Job: gather a rising anchor's shank at the bow, then tip up with it as it is drawn aboard.

Positions are from the hinge axle, 9.53 mm in diameter.

- The guide swings between frame walls 86 mm apart inside. Ahead of the frame's floor, these walls stay within 29 mm of the axle.
- A roller on the same axle has a hub 78 mm long, flanges 63.5 mm across and a waist 34 mm across. A shank 50 mm thick must pass in front of the waist.
- The frame's floor starts 11.3 mm aft, and its top is 29 mm below the axle. The bends between floor and walls have a 3 mm inside radius.
- At rest the guide lies about level and must not drop further. It must swing up by at least 75 degrees and then stop.
- A light spring hooks over an upper edge about 31 mm ahead and 17 mm up, and presses down with some 9 N.
- Rope and shank rub on it, in fresh water.
- 12,000 needed yearly.

One strap bent into a U gives two hinge legs and a smooth nose without a joint. I use 2 mm DC01, 84 mm over the legs. That leaves 1 mm a side in the frame for what the legs spring back, and 1 mm at each end of the roller's hub.

The nose reaches 74 mm forward, so 55 mm is open in front of the roller's waist. The lower lip flares out by 55 degrees to lead the shank in. It is 89 mm wide and swings clear of the frame's walls. Its edge stretches only about 7 per cent round the nose.

The stops are cut into the legs' outline. Heels 9.5 mm aft meet the floor's front edge with the guide drooping 3 degrees. Tails reaching 30 mm aft stand on the floor after 87 degrees of swing.

The strip is bent over a round punch that also flares the lip, then restruck to set the legs parallel. It is trimmed, pierced, tumbled to take off burrs where the rope runs, and electrocoated.

CAD program (FreeCAD, mm):

```python
"""Lower guide."""

from math import atan2, cos, radians, sin, tan

import FreeCAD as App
import Part
from FreeCAD import Vector

CHASSIS_T, SHEET_T = 2.5, 2.0
AXLE_HOLE = 9.8
NOSE_W = 45.5
GUIDE_PLAY = 1  # a side, for what its legs spring back
GUIDE_W = NOSE_W - CHASSIS_T - GUIDE_PLAY
GUIDE_NOSE = 74
GUIDE_TOP, GUIDE_FALL_X, GUIDE_NOSE_TOP = 20, -12, 3
LIP_Z, LIP_R, LIP_ANGLE, LIP_FLAT = -29, 3, 55, 1.5
HEEL_X = 9.5  # at rest the heels bear on the floor's front edge
GUIDE_TAIL_X, GUIDE_TAIL_R = 30, 3  # tipped up, the tails stand on the floor
TAIL_SLOPE = 55  # the edge from tail to heel
OVERRUN = 20  # forms run on past the trimmed edges


def flare(radius, angle):
    """A point on the flare, at an angle from where it leaves the wall."""
    a = radians(angle)
    return Vector(0, GUIDE_W + LIP_R - radius * cos(a), LIP_Z - radius * sin(a))


def guide_section():
    """The wall's section: down the wall, round the flare and along the lip."""
    inner_r = LIP_R + SHEET_T
    a = radians(LIP_ANGLE)
    lip = Vector(0, sin(a), -cos(a)) * LIP_FLAT
    outer = Part.Arc(
        flare(LIP_R, 0), flare(LIP_R, LIP_ANGLE / 2), flare(LIP_R, LIP_ANGLE)
    ).toShape()
    end = Part.makePolygon([
        flare(LIP_R, LIP_ANGLE),
        flare(LIP_R, LIP_ANGLE) + lip,
        flare(inner_r, LIP_ANGLE) + lip,
        flare(inner_r, LIP_ANGLE),
    ])
    inner = Part.Arc(
        flare(inner_r, LIP_ANGLE), flare(inner_r, LIP_ANGLE / 2), flare(inner_r, 0)
    ).toShape()
    wall = Part.makePolygon([
        flare(inner_r, 0),
        Vector(0, GUIDE_W - SHEET_T, GUIDE_TOP + OVERRUN),
        Vector(0, GUIDE_W, GUIDE_TOP + OVERRUN),
        flare(LIP_R, 0),
    ])
    return Part.Face(Part.Wire([outer, end, inner, wall]))


def guide_sweep():
    """The lower guide's wall, run round the nose and along both legs."""
    centre = GUIDE_W - GUIDE_NOSE
    section = guide_section().translated(Vector(centre, 0, 0))
    nose = section.revolve(Vector(centre, 0, 0), Vector(0, 0, 1), 180)
    leg = section.extrude(Vector(GUIDE_TAIL_X + OVERRUN - centre, 0, 0))
    return nose.multiFuse([leg, leg.mirror(Vector(0, 0, 0), Vector(0, 1, 0))])


tail = GUIDE_TAIL_X - GUIDE_TAIL_R + GUIDE_TAIL_R / tan(radians(TAIL_SLOPE / 2))
knee = GUIDE_TOP - (tail - HEEL_X) * tan(radians(TAIL_SLOPE))
front, bottom = -GUIDE_NOSE - OVERRUN / 4, LIP_Z - OVERRUN
half_width = GUIDE_W + OVERRUN

# The top edge falls to the nose in an arc, tangent to the level part
run, drop = GUIDE_FALL_X + GUIDE_NOSE, GUIDE_TOP - GUIDE_NOSE_TOP
fall_r = (run**2 + drop**2) / (2 * drop)
half_angle = atan2(drop, run)
fall_start = Vector(GUIDE_FALL_X, -half_width, GUIDE_TOP)
fall_mid = fall_start + Vector(
    -fall_r * sin(half_angle), 0, -fall_r * (1 - cos(half_angle))
)
fall_end = Vector(-GUIDE_NOSE, -half_width, GUIDE_NOSE_TOP)

outline = Part.makePolygon([
    fall_end,
    Vector(front, -half_width, GUIDE_NOSE_TOP),
    Vector(front, -half_width, bottom),
    Vector(HEEL_X, -half_width, bottom),
    Vector(HEEL_X, -half_width, knee),
    Vector(tail, -half_width, GUIDE_TOP),
    fall_start,
])
fall = Part.Arc(fall_start, fall_mid, fall_end).toShape()
side = Part.Face(Part.Wire([outline, fall])).extrude(Vector(0, 2 * half_width, 0))
corners = [
    e for e in side.Edges if e.BoundBox.YLength > half_width and e.CenterOfMass.x > 0
]
side = side.makeFillet(GUIDE_TAIL_R, corners)

axle = Part.makeCylinder(
    AXLE_HOLE / 2, 2 * half_width, Vector(0, -half_width, 0), Vector(0, 1, 0)
)

result = guide_sweep().common(side).cut(axle).removeSplitter()
Part.show(result)
```
